The lock bar of our cage is a 5 mm steel plate, 50 mm high, with a lock housing welded to the middle of its front. On each side the plate runs 91 mm past the housing, and a hand can pull its end forward with 500 N. We want those ends stiffened; 6,000 pieces a year, two per cage.

Take the corner between plate and housing as the datum. The plate's face runs outward for 3 mm and then falls back at 7°. The housing's side stands 45 mm forward, and its last 8 mm are rounded. The corner itself holds an upright weld bead of up to 4 mm. A 12 mm rod end with a ring of weld sits 75 mm out, 34 mm above the plate's lower edge. It all stands in the rain.

Without help, each end springs forward by FL³/3EI, about 1.1 mm at 500 N. A level triangle in the corner puts its depth in line with the pull, where flat plate is stiffest.

It is 5 mm S355MC, laser cut and tumbled. It runs 76 mm out along the plate and 35 mm forward, so it stays on the flat of the housing's side. Its rear edge follows the 7° slope. Set low on the plate, it passes under the rod's weld.

The inner corner is clipped by 6 mm to clear the upright bead. The outer tip ends 3 mm wide, because a feather edge would burn away in welding. A flat plate has no hand, so the same piece turned over serves the other side. It is welded to plate and housing and then zinc plated with them.

The model, in CadQuery:

```python
"""Gusset. The right one, in plan; the left one is the same plate turned over.

Origin at the middle of the lock bar, on its plate's rear face, and halfway through the gusset's thickness.
Forward is -y; the corner between plate and housing is at x = 39, y = -5.
"""

from math import cos, radians, tan
import cadquery as cq

PLATE = 5
FLAT_W = 84  # the flat middle of the lock bar's rear face
SWEEP = 7  # each end of the lock bar runs back by this angle
GUSSET_L = 76
GUSSET_D = 35
GUSSET_TIP = 3
GUSSET_CLIP = 6  # clears the upright bead between plate and housing
SHROUD_W = 78  # the lock housing


def front_y(x, out=0):
    """The lock bar's rear face at x, or a face that lies `out` in front of it."""
    return (abs(x) - FLAT_W / 2) * tan(radians(SWEEP)) - out / cos(radians(SWEEP))


root, tip = SHROUD_W / 2, SHROUD_W / 2 + GUSSET_L
gusset = (
    cq.Workplane("XY")
    .polyline([
        (root, -PLATE - GUSSET_D),
        (tip, front_y(tip, PLATE) - GUSSET_TIP),
        (tip, front_y(tip, PLATE)),
        (root + GUSSET_CLIP, front_y(root + GUSSET_CLIP, PLATE)),
        (root, -PLATE - GUSSET_CLIP),
    ])
    .close()
    .extrude(PLATE / 2, both=True)
)

result = gusset
```
